- Fixed part of a drone's tailplane, ahead of the elevator, from 175 to 318 mm out from the centre; one on each side.
- It is glued between an inner panel and a tip. Section: symmetric, chord 138 mm, 10% thick.
- A carbon tube, 6 mm across, runs through 31 mm behind the leading edge, on the chord plane, and must slide.
- Dowels of 2 x 12 mm, 61 mm behind the leading edge, set the angle at both joints; half of each lies in this panel.
- The elevator turns by 25° each way about a line 76 mm behind the leading edge; its round nose has a radius of 5.95 mm.
- Air load: about 8 N.
- Twenty a year; up to 70 °C in the sun.

Because the section is symmetric, one part serves both sides: it is turned over for the right. It is sintered in PA12, standing on a rib, which keeps the bores round.

The skin is 0.72 mm thick, with a rib of 0.9 mm at each end. The panel stops about 72 mm behind the leading edge, in a hollow that follows the elevator's nose at a distance of 0.8 mm, so the surfaces never touch through the whole swing.

The tube carries the bending. It sits in two seats 5 mm long, with a bore of 6.3 mm, and a web 3 mm thick ties each seat to both skins. Without the webs the load would reach the tube only through the thin, windowed rib. The dowels sit in bores of 2.3 mm.

The model, in build123d:

```python
"""Tailplane outer."""

import math
from functools import cache
from itertools import pairwise
from typing import NamedTuple
from build123d import *

class Foil(NamedTuple):
    """A NACA four-digit section; thickness and camber are shares of the chord."""
    chord: float
    thick: float
    camber: float = 0.0


SKIN = 0.72                    # wings and tail
RIB = 0.9
TAIL_RIM = 2                   # what a window leaves of a rib
COLLAR, COLLAR_WALL = 5, 0.9   # length and wall of a rib's seat for a tube
WEB = 3                        # ties a seat in the tail to the skin
EDGE = 1.0                     # thickness of trailing edges
FIT = 0.3                      # a printed bore over its tube
LEAD = 0.3                     # lead-in of bores
GAP = 0.8
LIP_ANGLE = 33                 # a cove's lips end this far ahead of the hinge
PIN_D = 2
TAIL = Foil(138, 0.10)
TAIL_Y = 837
TAIL_SEAMS = (27, 175, 318, 336)
TAIL_SPAR_Y = 868
TAIL_SPAR_D = 6
ELEVATOR_Y = 913
TAIL_PIN_Y = 898                                     # dowels set the tailplane's incidence
LEFT = (1, 0, 0)


def surface(foil, y, side):
    """Height of the upper (1) or lower (-1) surface, or of the mean line (0), at y behind the leading edge."""
    s = y / foil.chord
    half = 5 * foil.thick * (0.2969 * math.sqrt(s) - 0.126 * s - 0.3516 * s ** 2 + 0.2843 * s ** 3 - 0.1036 * s ** 4)
    mean = foil.camber * (1 - ((s - 0.4) / (0.4 if s < 0.4 else 0.6)) ** 2)
    return foil.chord * (mean + side * half) + side * s * EDGE / 2


def slope(foil, y, side):
    return (surface(foil, y + 0.01, side) - surface(foil, y - 0.01, side)) / 0.02


def half_depth(foil, y):
    return (surface(foil, y, 1) - surface(foil, y, -1)) / 2


@cache
def airfoil(foil, inset=0.0, hinge=None):
    """The section, or what lies inset inside it; with hinge, the control surface behind it with its round nose."""
    end = foil.chord
    while inset and half_depth(foil, end) < inset + 0.4:
        end -= 0.25

    def point(y, side):
        lean = slope(foil, y, side)
        step = side * inset / math.hypot(1, lean)
        return y + lean * step, surface(foil, y, side) - step

    stations = [hinge + (end - hinge) * k / 5 for k in range(6)] if hinge else [end * (1 - math.cos(k * math.pi / 32)) for k in range(1, 17)]
    upper, lower = ([point(y, side) for y in stations] for side in (1, -1))
    if hinge:
        nose = (hinge - half_depth(foil, hinge) + inset, surface(foil, hinge, 0))
        edges = [Edge.make_spline(upper[::-1]), Edge.make_three_point_arc(upper[0], nose, lower[0]), Edge.make_spline(lower)]
    else:
        points = [*upper[::-1], (inset, 0), *lower]
        edges = [Edge.make_spline(points, parameters=list(range(len(points))))]
    return Face(Wire([*edges, Edge.make_line(lower[-1], upper[-1])]))


def cove(foil, hinge):
    """Radius of the hollow that a control surface turns in, and where its lips end."""
    radius = half_depth(foil, hinge) + GAP
    return radius, hinge - radius * math.sin(math.radians(LIP_ANGLE))


def fixed_section(foil, hinge, inset=0.0):
    """The section ahead of a control surface."""
    radius, lips = cove(foil, hinge)
    with BuildSketch() as section:
        add(airfoil(foil, inset))
        with Locations((lips - 2 * inset, 0)):
            Rectangle(foil.chord, foil.chord, align=(Align.MIN, Align.CENTER), mode=Mode.SUBTRACT)
        with Locations((hinge, surface(foil, hinge, 0))):
            Circle(radius + inset, mode=Mode.SUBTRACT)
    return section.sketch


def bands(face, spans):
    """The parts of a section that lie within the spans of its chord."""
    with BuildSketch() as parts:
        for start, end in spans:
            with Locations(((start + end) / 2, 0)):
                Rectangle(end - start, 100)
        add(face, mode=Mode.INTERSECT)
    return parts.sketch


def block(xs, ys, zs):
    (x0, x1), (y0, y1), (z0, z1) = sorted(xs), sorted(ys), sorted(zs)
    return Solid.make_box(x1 - x0, y1 - y0, z1 - z0, Plane((x0, y0, z0)))


def rod(d, start, end):
    way = Vector(end) - Vector(start)
    return Solid.make_cylinder(d / 2, way.length, Plane(start, z_dir=way))


def bore(d, start, end):
    """A hole with a lead-in at its start."""
    way = Vector(end) - Vector(start)
    return rod(d, start, end).fuse(Solid.make_cone(d / 2 + LEAD, d / 2, LEAD, Plane(start, z_dir=way)))


def about(middle, size):
    return middle - size / 2, middle + size / 2


def panel(outline, room, windows, tubes, xs, bays=1, web=0):
    """A straight segment of a flying surface from xs[0] to xs[1]: a skin, a rib at the ends of each bay, and seats for its tubes (y, h, bore).

    web: the height of the webs that tie the first tube's seats to both skins.
    """
    x0, x1 = xs
    ribs = [x0 + (x1 - x0 - RIB) * k / bays for k in range(bays + 1)]
    seats = [(x0, x0 + COLLAR), *((x - 1, x + RIB + 1) for x in ribs[1:-1]), (x1 - COLLAR, x1)]
    with BuildPart() as segment:
        extrude(Plane.YZ.offset(x0) * outline, x1 - x0, dir=LEFT)
        for start, end in pairwise(ribs):
            extrude(Plane.YZ.offset(start + RIB) * room, end - start - RIB, dir=LEFT, mode=Mode.SUBTRACT)
        add([rod(d + 2 * COLLAR_WALL, (a, y, h), (b, y, h)) for y, h, d in tubes for a, b in seats])
        if web:
            add([block(span, about(y, WEB), about(h, web)) for y, h, _ in tubes[:1] for span in seats])
        extrude(Plane.YZ.offset(x0) * windows, x1 - x0, dir=LEFT, mode=Mode.SUBTRACT)
        add([bore(d, (x, y, h), ((x0 + x1) / 2, y, h)) for y, h, d in tubes for x in xs], mode=Mode.SUBTRACT)
    return segment.part


TAIL_HINGE = ELEVATOR_Y - TAIL_Y
TAIL_SPANS = list(pairwise(TAIL_SEAMS))
TAIL_WINDOWS = ((7, 24), (38, 57))
TAIL_TUBE_SEATS = ((TAIL_SPAR_Y - TAIL_Y, 0, TAIL_SPAR_D + FIT), (TAIL_PIN_Y - TAIL_Y, 0, PIN_D + FIT))
xs = TAIL_SPANS[1]

y = TAIL_SPAR_Y - TAIL_Y
windows = bands(airfoil(TAIL, TAIL_RIM), TAIL_WINDOWS)

result = panel(fixed_section(TAIL, TAIL_HINGE), fixed_section(TAIL, TAIL_HINGE, SKIN), windows, TAIL_TUBE_SEATS, xs, 1, 2 * half_depth(TAIL, y) - SKIN)
```
